A drone's retracting leg is worked by a servo through a crank. This part stands on a 4 mm side plate, carries the crank's bearing and holds the servo in line with it. Datum: the crank's axis at the plate's outer face.

- Bearing: flanged bush, 14 mm outside, 16 mm long under an 18 × 1.5 mm flange. It passes through the plate with 0.05 mm of play, ending flush with the inner face. A 5 g landing puts 2.2 kN across it.
- Crank: its journal ends 13.9 mm above the plate, with a spline socket 3.3 mm deep.
- Servo: body 40.4 × 20 mm, centred 10.1 mm to one side of the axis. Its ear holes lie at x = −34.85 and 14.65, y = ±5. The spline's tip reaches 12.9 mm beyond the ears' seating face. Stall torque is 3.2 N·m.
- Threaded M4 holes in the plate match the ear holes.
- A screw head, 5.7 mm wide and 1.65 mm high, stands on the plate at (−17, −6).
- 80 a year.

The servo's own bearings can't take a landing, so the bush and the servo share one solid block, which also keeps them in line. I mill it from 6061-T6 at 58.5 × 22 mm.

The heights follow from the neighbours. The bush is 16 mm long and 4 mm of it lies in the plate, so the floor is 12 mm thick. The bush is pressed in from the servo's side, 0.03 mm tight, until its flange rests on that floor. The spline's tip must stand 13.9 − 3.3 = 10.6 mm above the plate, so the ledges for the ears are 10.6 + 12.9 = 23.5 mm high.

Between the ledges the gap is 41 mm, open at both sides. It gives the servo room to centre itself on the crank before it is tightened. Four 4.3 mm holes run the full height, so the same long screws hold servo and mount to the plate. A groove 7 mm wide and 2 mm deep underneath clears the screw head.

The model, in CadQuery:

```python
"""Servo mount. Origin on the crank's axis at the cheek. It carries the bush, and the servo on two ledges"""

import cadquery as cq

CLEAR = {2: 2.2, 2.5: 2.7, 3: 3.2, 4: 4.3, 5: 5.3}
BREAK = 0.5  # chamfers and lead-ins
PRESS = 0.03
CHEEK = 4
SERVO_AT = (119, -68)
BUSH_D = 14
BUSH_L = 16
SERVO_HOLES = [(x, y) for x in (-34.85, 14.65) for y in (-5, 5)]  # standard servo, 49.5 x 10
SERVO_MIDDLE = -10.1
SERVO_BODY = (40.4, 20)
MOUNT, MOUNT_FLOOR, MOUNT_RELIEF = (58.5, 22, 23.5), BUSH_L - CHEEK, (7, 2)
SPRING_POST = (136, -74)
LOW = (True, True, False)

servo_pocket = cq.Workplane("XY", origin=(SERVO_MIDDLE, 0, MOUNT_FLOOR)).box(
    SERVO_BODY[0] + 0.6, MOUNT[1], MOUNT[2], centered=LOW
)
# clears the spring post's screw
relief = cq.Workplane("XY", origin=(SERVO_AT[0] - SPRING_POST[0], 0, 0)).box(
    MOUNT_RELIEF[0], MOUNT[1], MOUNT_RELIEF[1], centered=LOW
)

mount = (
    cq.Workplane("XY", origin=(SERVO_MIDDLE, 0, 0))
    .box(*MOUNT, centered=LOW)
    .edges("|Z")
    .fillet(2)
    .copyWorkplane(cq.Workplane("XY"))
    .circle((BUSH_D - PRESS) / 2)
    .cutBlind(MOUNT[2])
    .copyWorkplane(cq.Workplane("XY"))
    .pushPoints(SERVO_HOLES)
    .circle(CLEAR[4] / 2)
    .cutBlind(MOUNT[2])
    .cut(servo_pocket)
    .cut(relief)
    .edges(cq.selectors.NearestToPointSelector((0, 0, MOUNT_FLOOR)))
    .chamfer(BREAK)
)

result = mount
```
